Drives lose speed when they shake, so each tray rail has two soft pieces between drive, rail and bay. Datum: the rail's inner face, at the middle of its slot; mm.
- Rail: 3.15 thick. Pocket in the inner face 16.8 × 5.4, 0.5 deep, its walls leaning in by 30 degrees toward the floor. In the right rail it is wider: open at the rail's lower edge, and above into a groove on both sides of a bridge.
- Slot through the pocket's floor: 8.7 × 2.6, widening by 6.3 degrees a side toward the outside; from 0.9 below the outer face it steps out to 9.9 × 3.8.
- Drive: screws pull its side flat onto the rail's inner face; the piece must touch it but not hold it off. The rail must not be bent over the piece's ends.
- Bay wall: 0.55 from the rail's outer face; the tray slides along it.
- Pushed in from the inside by hand, and held without glue.
- 800,000 a year.

The pad must be squeezed, yet let the rail seat metal to metal. Its oval, 16 × 5, stands only 0.1 proud of the rail. It bears on the pocket's floor over a seat of 11 × 4.4, so the drive squeezes 0.6 of height by 0.1, about 17%. Beyond the seat the ends hang 0.2 above the floor and can give way.

TPE is soft enough for this and for the snap. The neck fills the slot, and a 9.7 × 3.6 cap, pushed through from inside, opens out behind the step and holds the pad.

Outside, the cap rises 0.5 above the rail and nearly closes the gap to the bay. Two valleys divide it into three bumps. The cap's rim is rounded by 0.8, so that it slides in and out; the bumps' edges at the valleys are left sharp. They lie across the slide and can catch on the bay wall's front edge when the tray is pushed in off centre, so they must be rounded too, by 0.3. It is injection moulded and parted through its middle, so the cap is no undercut.

The part in OpenSCAD (millimetres):

```openscad
// Pad. About the middle of its slot in the rail's inner face; the bumps point to -y.

$fn = 96;

WIDTH = 76.4;
HEIGHT = 15.5;
SIDE = WIDTH / 2;
SLIDE_DRAFT = 6.3;
DRIVE_GAP = 70.1;
INNER = DRIVE_GAP / 2;
RAIL_T = SIDE - INNER;
PAD = [16, 5];
NECK = [8.7, 2.6];
CAP = [9.7, 3.6];
PAD_T = 0.4;
CAP_SUNK = 0.9;
BUMP_H = 0.5;
VALLEY_D = 2.6;
VALLEY_SUNK = 0.2;
VALLEY_PITCH = 3.6;
PAD_PROUD = 0.1;
PAD_SUNK = 0.5;
PAD_TAPER = 30;
PAD_SEAT = [11, 4.4];  // the pad bears on this alone, so that its ends give way beside the screws
PAD_FILLET = 0.15;
CAP_FILLET = 0.8;
eps = 0.01;

function arc(centre, r, from, to, steps = 24) =
    [for (i = [0:steps])
        let (a = from + (to - from) * i / steps)
        centre + r * [cos(a), sin(a)]];

// Lays x and y into x and z, so that heights run toward -y.
module side_plane(y) {
    translate([0, y, 0]) rotate([90, 0, 0]) children();
}

// A slot of size [length, width], whose round ends are the child.
module slot(size) {
    hull()
        for (side = [-1, 1])
            translate([side * (size[0] - size[1]) / 2, 0, 0]) children();
}

module pad() {
    r = PAD[1] / 2;
    inset = PAD_FILLET / tan((90 - PAD_TAPER) / 2);
    side_plane(PAD_PROUD)
        slot(PAD)
            rotate_extrude()
                polygon(concat(
                    [[0, 0]],
                    arc([r - inset, PAD_FILLET], PAD_FILLET, -90, PAD_TAPER),
                    [[r - PAD_T * tan(PAD_TAPER), PAD_T], [0, PAD_T]]
                ));
}

module seat() {
    side_plane(0)
        slot(PAD_SEAT)
            cylinder(d = PAD_SEAT[1], h = PAD_SUNK);
}

// Runs on by eps into the seat and the cap.
module neck() {
    r = NECK[1] / 2;
    h = RAIL_T - PAD_SUNK - CAP_SUNK;
    slope = tan(SLIDE_DRAFT);
    side_plane(-PAD_SUNK + eps)
        slot(NECK)
            cylinder(r1 = r - eps * slope, r2 = r + (h + eps) * slope, h = h + 2 * eps);
}

module cap() {
    r = CAP[1] / 2;
    h = CAP_SUNK + BUMP_H;
    side_plane(CAP_SUNK - RAIL_T)
        slot(CAP)
            rotate_extrude()
                polygon(concat(
                    [[0, 0], [r, 0]],
                    arc([r - CAP_FILLET, h - CAP_FILLET], CAP_FILLET, 0, 90),
                    [[0, h]]
                ));
}

module valleys() {
    for (side = [-1, 1])
        translate([side * VALLEY_PITCH / 2, VALLEY_SUNK - RAIL_T - VALLEY_D / 2, 0])
            cylinder(d = VALLEY_D, h = HEIGHT, center = true);
}

difference() {
    union() {
        pad();
        seat();
        neck();
        cap();
    }
    valleys();
}
```
